This cross-frame stands 415 mm behind the nose of a 10 kg survey drone, where it ties two side ribs together, holds a battery tray in front and a camera deck behind, and takes 145 N upward from a landing skid under the middle of the belly. With x from the centreline and z from the floor, the ribs' inner faces are at x = ±196 with pockets 8.2 high at z = 167, the shell's belly is at z = 84 in the middle, the tray's tabs (14 x 3) come at x = ±50, z = 131.5 and the deck's at x = ±66, z = 141.5, and an upright 16 x 34 battery connector with screws 48 apart sits at x = 102, z = 146. A cable passes at x = -102, z = 146, rainwater must run past along the belly, a hatch needs 220 mm clear across above z = 200, and we build 200 a year.

The frame is a flat plate full of slots, so I laser-cut it from 3 mm birch plywood. It needs no tooling, and the tabs and slots set the neighbours' places during bonding.

Its outline follows the shell, less a glue line. An 8 mm high tab enters each side rib. The top is cut away 224 mm wide down to z = 183, which leaves the hatch free.

The skid's push decides the lower half. Two slots of 58 x 28 save weight there, and a post 16 mm wide stays between them, right over the skid. It sees 145 / (16 x 3) = 3 MPa and shares the load between the strips above and below the slots, so the lowest strip doesn't bend alone. A round notch of 3 mm radius at the belly lets water through.

The other slots lighten the web. A 9 mm strip remains under the hatch recess and joins the two sides.

The part in build123d (millimetres):

```python
"""Main frame."""

import math
from functools import cache
from build123d import *

SIDES = (1, -1)
UP, DOWN = 1, -1
WALL = 0.6
BOND = 0.12  # glue line between a skin and what lies on it
SEAM = 0.06  # half the glue line between an upper and a lower skin
ROOT = 200  # wing seam
TIP = 1010  # winglet seam
CHORD_STEPS = (0, 0, 0.08, 0.24, 0.44, 0.64, 0.84, 1, 1)
BODY_ROWS = (
    (0, 2, 985, 152, 145, (26, 72, 99, 94, 62, 40, 23), (9, 48, 66, 68, 50, 33, 28)),
    (18, 2, 980, 152, 145, (23, 70, 98, 93, 62, 39, 22), (9, 47, 66, 68, 50, 33, 25)),
    (33, 5, 915, 157, 145, (18, 63, 92, 92, 64, 39, 20), (9, 46, 67, 69, 53, 35, 20)),
    (57, 21, 848, 164, 144, (14, 54, 82, 87, 65, 41, 16), (9, 46, 66, 70, 56, 38, 14)),
    (87, 58, 784, 171, 143, (11, 48, 69, 78, 58, 39, 7), (8, 46, 59, 66, 52, 36, 7)),
    (121, 116, 733, 176, 142, (10, 41, 54, 64, 44, 32, 2), (7, 42, 44, 53, 39, 29, 2)),
    (155, 180, 704, 178, 141, (10, 31, 38, 42, 29, 18, 0.5), (7, 28, 28, 33, 24, 16, 0.5)),
    (181, 219, 697, 179, 141, (10, 26, 35, 31, 21, 12, 0.3), (6, 19, 25, 24, 18, 9, 0.3)),
    (ROOT, 231, 702, 179, 142, (10, 27, 32, 27, 17, 7, 0.3), (5, 18, 25, 23, 17, 8, 0.3)),
)
TIP_ROW = (TIP, 666, 913, 190, 179, (5, 13, 15, 12, 8, 3, 0.3), (3, 9, 12, 11, 8, 4, 0.3))
HATCH_HALF = 103
RIM_LAP = 7
DRAIN_D = 5
PLY, THICK_PLY, PLAY = 3, 4, 0.2
TAB = 14
BAY = ROOT - THICK_PLY - PLAY / 2  # half the room between the side ribs
CRADLE_FRAME = 275
MAIN_FRAME = 415
REAR_FRAME = 575
FRAME_TAB_Z = {CRADLE_FRAME: 179, MAIN_FRAME: 167, REAR_FRAME: 152}
FRAME_TAB, FRAME_THICK = 8, {CRADLE_FRAME: THICK_PLY, MAIN_FRAME: PLY, REAR_FRAME: PLY}
TRAY_Z = 130
TRAY_TABS = (18, 50)
CAMERA_DECK_Z = 140
CAMERA_DECK_TAB = 66
CABLE_HOLE = 18
BATTERY_WAY = (102, 146, 136)
QS8 = (34, 16)
QS8_PITCH = 48
SKID_POST, SKID_POST_SLOT = 16, (58, 28)  # the main frame's post over it, and the slot on each side


def blend(values, t):
    """A clamped cubic B-spline over these control values, at t from 0 to 1."""
    spans = len(values) - 3
    knot = lambda k: min(max(k - 3, 0), spans) / spans
    first = min(max(int(t * spans), 0), spans - 1)
    d = list(values[first:first + 4])
    for level in (1, 2, 3):
        for j in range(3, level - 1, -1):
            a, b = knot(first + j), knot(first + j + 4 - level)
            d[j] = d[j - 1] + (d[j] - d[j - 1]) * (t - a) / (b - a)
    return d[3]


def solve(rising, goal, low=0.0, high=1.0):
    """Where a rising function reaches its goal."""
    for _ in range(14):
        middle = (low + high) / 2
        low, high = (middle, high) if rising(middle) < goal else (low, middle)
    a, b = rising(low), rising(high)
    return low + (high - low) * min(max((goal - a) / (b - a), 0), 1)


@cache
def station(x):
    """The row of the cage at x, as one flat list without x: blended in the body, straight in the wing."""
    rows = [(*r[:5], *r[5], *r[6]) for r in (*BODY_ROWS, TIP_ROW)]
    if abs(x) >= ROOT:
        return [a + (b - a) * (abs(x) - ROOT) / (TIP - ROOT) for a, b in zip(*rows[-2:])][1:]
    columns = list(zip(*[(-r[0], *r[1:]) for r in rows[-2:0:-1]], *rows[:-1]))
    t = solve(lambda t: blend(columns[0], t), abs(x))
    return [blend(column, t) for column in columns[1:]]


def chord_y(x, share):
    front, back = station(x)[:2]
    return front + (back - front) * share


def along(share):
    """The section's parameter at a share of the chord."""
    return solve(lambda v: blend(CHORD_STEPS, v), share)


def rise(x, v, side):
    return blend((0, *(station(x)[4:11] if side == UP else station(x)[11:]), 0), v) + SEAM


def inner(x, v, side):
    share, row = blend(CHORD_STEPS, v), station(x)
    return Vector(x, chord_y(x, share), row[2] + (row[3] - row[2]) * share + side * rise(x, v, side))


def normal(x, v, side):
    spanwise = inner(x + 0.05, v, side) - inner(x - 0.05, v, side)
    return spanwise.cross(inner(x, v + 1e-4, side) - inner(x, v - 1e-4, side)).normalized() * side


def skin(x, v, side, out=0.0):
    """A point of the upper or lower skin, so far outside its inner surface."""
    return inner(x, v, side) + normal(x, v, side) * out


@cache
def over(x, y, side, out):
    """Station and parameter of the skin's point that lies over or under x, y."""
    at_x, at_y = x, y
    for _ in range(4):
        front, back = station(at_x)[:2]
        found = at_x, along((at_y - front) / (back - front))
        point = skin(*found, side, out)
        at_x, at_y = at_x + x - point.X, at_y + y - point.Y
    return found


def height(x, y, side, out=WALL):
    return skin(*over(x, y, side, out), side, out).Z


@cache
def web(origin, way, start, end, thick, count=22, room=BOND):
    """The outline of an upright plate that fills the room between the skins; its x runs from origin along way in plan, its y is z."""
    runs = [start + (end - start) * (0.3 * k / count + 0.35 * (1 - math.cos(math.pi * k / count))) for k in range(count + 1)]
    faces = lambda u: [(origin[0] + way[0] * u - way[1] * k * thick / 2, origin[1] + way[1] * u + way[0] * k * thick / 2) for k in (-1, 1)]
    top, bottom = ([(u, side * min(side * height(*at, side, -room) for at in faces(u))) for u in runs] for side in (UP, DOWN))
    with BuildSketch() as outline:
        with BuildLine():
            Spline(*top)
            Line(top[-1], bottom[-1])
            Spline(*bottom[::-1])
            Line(bottom[0], top[0])
        make_face()
    return outline.sketch


def frame_web(y, half, thick=PLY):
    return web((0, y), (1, 0), -half, half, thick, 40)


def drained_web(y, half, thick=PLY):
    """A frame's outline, with a notch that lets water run to the drain."""
    with BuildSketch() as outline:
        add(frame_web(y, half, thick))
        with Locations((0, height(0, y, DOWN, 0))):
            Circle(DRAIN_D / 2 + 0.5, mode=Mode.SUBTRACT)
    return outline.sketch


def deck_slots(x, z):
    with BuildSketch() as slots:
        with Locations(*[(side * x, z + PLY / 2) for side in SIDES]):
            Rectangle(TAB + PLAY, PLY + PLAY)
    return slots.sketch


def wide_frame(y):
    """From side rib to side rib, with a tab into each."""
    with BuildSketch() as frame:
        add(drained_web(y, BAY, FRAME_THICK[y]))
        with Locations(*[(side * (BAY + 1), FRAME_TAB_Z[y]) for side in SIDES]):
            Rectangle(2 * (THICK_PLY - 1.2), FRAME_TAB)
    return frame.sketch


RIM_ROOM = 2 * (HATCH_HALF + RIM_LAP + 2)

with BuildPart() as frame:
    with BuildSketch():
        add(wide_frame(MAIN_FRAME))
        add([deck_slots(TRAY_TABS[1], TRAY_Z), deck_slots(CAMERA_DECK_TAB, CAMERA_DECK_Z)], mode=Mode.SUBTRACT)
        with Locations((0, 223)):
            RectangleRounded(RIM_ROOM, 80, 6, mode=Mode.SUBTRACT)
        with Locations((-BATTERY_WAY[0], BATTERY_WAY[1])):
            Circle(CABLE_HOLE / 2, mode=Mode.SUBTRACT)
        with Locations(BATTERY_WAY[:2]):
            Rectangle(QS8[1] + 0.4, QS8[0] + 0.4, mode=Mode.SUBTRACT)
            with Locations((0, -QS8_PITCH / 2), (0, QS8_PITCH / 2)):
                Circle(1.7, mode=Mode.SUBTRACT)
        with Locations((0, 162)):
            SlotOverall(164, 24, mode=Mode.SUBTRACT)
        with Locations((0, 109)), GridLocations(SKID_POST + SKID_POST_SLOT[0], 0, 2, 1):
            SlotOverall(*SKID_POST_SLOT, mode=Mode.SUBTRACT)
        with Locations((0, 136)):
            SlotOverall(70, 12, mode=Mode.SUBTRACT)
        with Locations(*[(side * 153, 167) for side in SIDES]):
            SlotOverall(64, 38, mode=Mode.SUBTRACT)
    extrude(amount=PLY / 2, both=True)

result = frame.part
```
